A quadcopter's arm is a channel of two upright cheeks, 20 mm apart, and its motor lifts 6.5 N at 162 mm from the centre of the two end plates that hold its root. Distances run outward from that centre, heights up from the lower frame plate. The root stands between two plates 1.5 mm thick and 20 mm apart, with slots 9.1 x 1.7 mm centred at 26 and 42 mm. A root block is tapped M2 at 45 mm, heights 6 and 14. The motor's foot, 22 mm across and widening upward, rests at height 20 on a 1.5 mm seat, whose 6 mm tabs enter the cheeks 16 mm either side of the motor. Tapped cross spacers sit at (95, 17) and (175, 12.5). Three 1.8 mm wires enter near 60 mm, height 11. A duct passes above height 28. Eight are needed for the single craft.

All the lift bends the cheek in its own plane, so strength grows with the square of its depth and only in proportion to its thickness. I rout it from 1.5 mm phenolic laminate.

The root is 20 mm deep, and two 8 mm tabs at top and bottom lock it into the plates. Round reliefs beside the tabs let their shoulders sit flat, and they leave the weakest section, 18.3 mm deep. For two cheeks the moment is 6.5 x 115 = 748 N mm, which gives about 4.5 MPa.

Outboard the belly deepens the cheek to about 29 mm, where a 30 x 8 mm window is cut. A 14 x 8 mm window at 60 mm lets the wires in.

At the tip the cheek rises to 22 mm, which leaves 1.9 mm of material above the seat's slots. Under the motor it dips to 19.8 mm over an 18 mm length, so the foot rests on the seat and not on the cheeks. Screw holes are 2.2 mm.

The model, in build123d:

```python
"""Arm cheek. X runs out from the middle of the end plates, Y up from the lower plate."""

from build123d import *

SIDES = (-1, 1)
ROTOR_Y = 162
PLATE = 1.5
ARM_H = 20
SLOT_W, SLOT_ENDS, RELIEF_R, TAB_LEAD = 1.7, 0.6, 0.85, 0.4  # a slot's straight is shorter than its tab by SLOT_ENDS; tabs have reliefs and lead-ins
M2_HOLE = 2.2
CHEEK_ROOT, CHEEK_KNEE, CHEEK_TIP = 16, 54, 185
BELLY_AT, BELLY_DROP, BELLY_R, TIP_RISE, TIP_TOP, TIP_R, HORN_R = 88, 9, 20, 7, 22, 9, 2
ROOT_TABS, ROOT_TAB_L = (26, 42), 8
ROOT_AT = 45
ROOT_PITCH = 8
WIRE_WINDOW, LONG_WINDOW = (60, 11, 14, 8), (90, 9, 30, 8)  # along, up, length, height
ARM_SPACERS = [(95, 17), (175, 12.5)]  # along, up
SEAT_TOP = 20
SEAT_L = 46
SEAT_TAB_AT, SEAT_TAB_L = 16, 6
DIP_L, DIP_DEPTH, DIP_R = 18, 2.2, 2  # the cheeks dip under the motor's foot


def mirrored(x, y):
    return [(a * x, b * y) for a in SIDES for b in SIDES]


def corner(sketch, x, y):
    return sketch.vertices().sort_by_distance((x, y, 0))[0]


ROOT_SCREWS = [(ROOT_AT, (ARM_H + side * ROOT_PITCH) / 2) for side in SIDES]  # along, up

with BuildPart() as cheek:
    with BuildSketch() as outline:
        Polygon((CHEEK_ROOT, 0), (CHEEK_KNEE, 0), (BELLY_AT, -BELLY_DROP), (CHEEK_TIP, TIP_RISE), (CHEEK_TIP, TIP_TOP),
                (ROTOR_Y - SEAT_L / 2, TIP_TOP), (CHEEK_KNEE, ARM_H), (CHEEK_ROOT, ARM_H), align=None)
        fillet([corner(outline, BELLY_AT, -BELLY_DROP), corner(outline, CHEEK_KNEE, 0)], BELLY_R)
        fillet(corner(outline, CHEEK_TIP, TIP_RISE), TIP_R)
        fillet(corner(outline, CHEEK_TIP, TIP_TOP), HORN_R)
        with Locations([(tab, ARM_H / 2) for tab in ROOT_TABS]):
            Rectangle(ROOT_TAB_L, ARM_H + 2 * PLATE)
            with GridLocations(ROOT_TAB_L + 2 * RELIEF_R, ARM_H, 2, 2):
                Circle(RELIEF_R, mode=Mode.SUBTRACT)
        chamfer([corner(outline, tab + x, ARM_H / 2 + y) for tab in ROOT_TABS for x, y in mirrored(ROOT_TAB_L / 2, ARM_H / 2 + PLATE)], TAB_LEAD)
        with Locations((ROTOR_Y, TIP_TOP)):
            RectangleRounded(DIP_L, 2 * DIP_DEPTH, DIP_R, mode=Mode.SUBTRACT)
        for along, up, length, height in (WIRE_WINDOW, LONG_WINDOW):
            with Locations((along, up)):
                SlotOverall(length, height, mode=Mode.SUBTRACT)
        with Locations([(ROTOR_Y + end * SEAT_TAB_AT, SEAT_TOP - PLATE / 2) for end in SIDES]):
            SlotCenterToCenter(SEAT_TAB_L - SLOT_ENDS, SLOT_W, mode=Mode.SUBTRACT)
        with Locations(ARM_SPACERS + ROOT_SCREWS):
            Circle(M2_HOLE / 2, mode=Mode.SUBTRACT)
    extrude(amount=PLATE)

result = cheek.part
```
